In a toy robot's drive, this gear turns the wheel beside it, but must let go when a child forces the wheel. Positions are from the gear's face on the wheel's side, toward the wheel.

- It runs free on a fixed 2 mm steel pin.
- Meshing gear: module 0.5, 20 teeth, 3 mm wide, 10 mm away, turning at the same speed.
- Wheel on the same pin: hollow drum, 8.1 mm bore, with 12 V-notches 0.37 mm deep and 45° flanks, from 5.5 to 8.5 mm. Nearer the gear the bore opens to 9 mm. The wheel's hub, 3.9 to 4.2 mm across, ends at 3.5 mm.
- Case wall on the far side: 3.2 mm from the datum.
- It must pass 27 mN m and slip below 57 mN m, in both directions, with no parts to adjust.
- Greased, indoors; 120,000 a year.

I aim for slip at about 40 mN m, midway between the two limits. A separate spring would add parts, so the gear's own fingers do the springing. Acetal suits both: it flexes many times, and it runs well as a gear.

Four fingers, 0.75 mm thick, 2.4 wide and 8 long, reach into the drum. Their noses rest in the notches almost unstressed, so they don't creep. To pass a ridge each bends in by 0.28 mm, 6 mm from its root. The nose runs along the whole finger and stiffens it: the section has 0.15 mm⁴, where a plain strip would have 0.08. With E = 2,700 MPa the bend takes 3 × 2,700 × 0.15 × 0.28 / 6³ = 1.6 N. On 45° flanks with a friction of 0.2, 4 × 1.6 × 1.5 × 4.2 mm gives about 40 mN m. Fingers 1.05 mm thick would have 0.34 mm⁴ and take 3.6 N: the clutch would slip only at about 90 mN m, and miss its limit of 57 mN m by more than half. The slip torque must still be measured on the first mouldings.

The 20 teeth match the meshing gear. Short hubs on both sides leave 0.1 mm to wheel and case, which keeps the gear in place. A ring gate round the 2.2 mm bore fills the teeth evenly.

The model, in CadQuery:

```python
"""Clutch gear. It turns the wheel by the noses of four springy fingers, which slip when the toy is pushed.

Z runs along the pin, away from the wheel. The gear's face on the wheel's side, the brief's datum, is at Z = 9.4.
"""

import math
import cadquery as cq

DRAFT, LEAST_DRAFT = 1.0, 0.65
FINGER_DRAFT = 0.5
RUN_D = 2.2
MODULE, TEETH, BACKLASH = 0.5, 20, 0.1
GEAR_X = 9.4
GEAR_W = 3
WHEEL_HUB_END = 5.9
SMALL_HUB_D = 3.9
FINGERS, FINGER_R, FINGER_T, FINGER_W, FINGER_L, NOSE_R = 4, 3.95, 0.75, 2.4, 8, 4.4
CASE_X = 12.6
SLOPE, LEAST_SLOPE = (math.tan(math.radians(angle)) for angle in (DRAFT, LEAST_DRAFT))
UP = (0, 0, 1)


def post(d, tip, root, slope=SLOPE):
    """A boss or a cored hole: d across at its tip, with draft toward its root."""
    way = cq.Vector(root) - cq.Vector(tip)
    return cq.Solid.makeCone(d / 2, d / 2 + slope * way.Length, way.Length, cq.Vector(tip), way)


def lead_in(d, mouth, inward, size=0.3):
    """The chamfer at the mouth of a bore."""
    start = cq.Vector(mouth) - cq.Vector(inward) * 0.1
    return cq.Solid.makeCone(d / 2 + size + 0.1, d / 2 - 0.1, size + 0.2, start, cq.Vector(inward))


def spur_gear(turn=0):
    """Involute teeth, 20 degrees, with one tooth toward +Y before the turn."""
    pitch = MODULE * TEETH / 2
    base, tip, root = pitch * math.cos(math.radians(20)), pitch + MODULE, pitch - 1.25 * MODULE
    involute = lambda r: math.tan(math.acos(base / r)) - math.acos(base / r)
    half = lambda r: (math.pi * MODULE - BACKLASH) / 4 / pitch + involute(pitch) - involute(max(r, base))
    at = lambda r, angle: (r * math.sin(angle), r * math.cos(angle))
    step = 2 * math.pi / TEETH
    outline = cq.Workplane("XY", origin=(0, 0, GEAR_X))
    for k in range(TEETH):
        middle = (k + turn) * step
        left = lambda r: at(r, middle - half(r))
        right = lambda r: at(r, middle + half(r))
        outline = outline.lineTo(*left(root)) if k else outline.moveTo(*left(root))
        outline = (
            outline.lineTo(*left(base))
            .threePointArc(left(pitch + 0.05), left(tip))
            .lineTo(*right(tip))
            .threePointArc(right(pitch + 0.05), right(base))
            .lineTo(*right(root))
        )
    return outline.close().extrude(GEAR_W)


def finger_outline(z, inset=0.0):
    """The section of the finger toward +X, with its nose, drawn in by the inset."""
    inner, outer = FINGER_R - FINGER_T + inset, FINGER_R - inset
    side = FINGER_W / 2 - inset
    nose = NOSE_R - inset * math.sqrt(2)
    foot = (nose - math.sqrt(2 * outer**2 - nose**2)) / 2  # where the nose meets the finger's back
    on = lambda r, y: (math.sqrt(r**2 - y**2), y)
    return (
        cq.Workplane("XY", origin=(0, 0, z))
        .moveTo(*on(inner, -side))
        .lineTo(*on(outer, -side))
        .threePointArc(on(outer, -(side + foot) / 2), on(outer, -foot))
        .lineTo(nose, 0)
        .lineTo(*on(outer, foot))
        .threePointArc(on(outer, (side + foot) / 2), on(outer, side))
        .lineTo(*on(inner, side))
        .threePointArc((inner, 0), on(inner, -side))
        .close()
        .val()
    )


part = (
    spur_gear()
    .union(cq.Workplane(obj=post(SMALL_HUB_D - 0.1, (0, 0, WHEEL_HUB_END + 0.1), (0, 0, GEAR_X), LEAST_SLOPE)))
    .union(cq.Workplane(obj=post(SMALL_HUB_D, (0, 0, CASE_X - 0.1), (0, 0, GEAR_X + 1))))
)

finger_inset = FINGER_L * math.tan(math.radians(FINGER_DRAFT))
finger = cq.Workplane(
    obj=cq.Solid.makeLoft([finger_outline(GEAR_X - FINGER_L, finger_inset), finger_outline(GEAR_X)])
)
for k in range(FINGERS):
    part = part.union(finger.rotate((0, 0, 0), UP, k * 360 / FINGERS))

part = part.cut(cq.Workplane("XY").circle(RUN_D / 2).extrude(20))
part = part.cut(cq.Workplane(obj=lead_in(RUN_D, (0, 0, WHEEL_HUB_END + 0.1), UP, 0.2)))

result = part
```
